- Closes the underside of a bench tool's hollow base, keeps fingers out of a linkage and catches its wear particles. Clean room; wiped with isopropanol.
- Datum: the lever's pivot axis, x to the right.
- Sits in a recess 3 mm deep: a circle of R150 joined to a bar 238 mm wide that runs to x = −390, corners R12, waist R15.
- M3 threads in the base at (138, 0), (−378, 0), (0, ±138), (−84, ±107) and (−251, ±109).
- Six rubber feet, each with an M4 screw through the cover into the base, at (84, ±107), (−135, ±100) and (−374, ±100). Together they carry about 155 N.
- A ring of Ø48 turns on the pivot axis and passes through the cover.
- A lever sweeps 1.5 mm below the base's underside, so nothing may stand proud.
- 100 a year.

The cover is a flat plate with an odd outline and holes, so I have it laser-cut from 5052 sheet and anodised; no tool is needed. Three millimetres fills the recess and leaves the underside flush for the lever. It also takes a full M3 countersink: the cone is about 1.7 mm deep, with 1.3 mm of straight hole left above it. The eight screw holes are countersunk from below for that reason.

The outline is 0.3 mm smaller than the recess all round, which lets an anodised plate drop in without filing. The feet's six holes are plain, 4.5 mm, since the feet clamp the cover against the base and hide them. A 50 mm hole leaves 1 mm round the turning ring, too little for a finger.

The model, in OpenSCAD:

```openscad
// Bottom cover.

$fn = 96;

BASE_R = 158;
BASE_W = 254;
BASE_LEFT = 398;  // pivot axis to the left end of the base's bar
BASE_CORNER = 12;
WAIST_R = 7;  // where the base's circle meets its bar
REST_X = -251;
COVER_T = 3;
COVER_INSET = 8;
COVER_GAP = 0.3;
COVER_HOLE = 50;
FEET = [for (p = [[84, 107], [-135, 100], [-374, 100]], s = [-1, 1]) [p.x, s * p.y]];
COVER_SCREWS = concat(
    [[138, 0], [-378, 0]],
    [for (p = [[0, 138], [-84, 107], [REST_X, 109]], s = [-1, 1]) [p.x, s * p.y]]
);
CLEAR_3 = 3.4;
CLEAR_4 = 4.5;
SINK = 2.24;  // ISO 10642 head, in diameters
eps = 0.01;

// The base's outline.
module keyhole(inset) {
    waist = WAIST_R + inset;
    width = BASE_W - 2 * inset;

    offset(r = -waist) offset(delta = waist) {
        circle(BASE_R - inset, $fn = 360);
        offset(r = BASE_CORNER) offset(delta = -BASE_CORNER)
            translate([-(BASE_LEFT - inset), -width / 2])
                square([BASE_LEFT - inset, width]);
    }
}

module hole(d) {
    translate([0, 0, -eps])
        cylinder(h = COVER_T + 2 * eps, d = d);
}

// Screw hole with a 90 degree countersink in the underside.
module countersunk_hole(d, head_d) {
    hole(d);
    translate([0, 0, -eps])
        cylinder(h = (head_d - d) / 2 + eps, r1 = head_d / 2 + eps, r2 = d / 2);
}

difference() {
    linear_extrude(COVER_T)
        keyhole(COVER_INSET + COVER_GAP);
    for (p = COVER_SCREWS)
        translate(p) countersunk_hole(CLEAR_3, 3 * SINK);
    for (p = FEET)
        translate(p) hole(CLEAR_4);
    hole(COVER_HOLE);
}
```
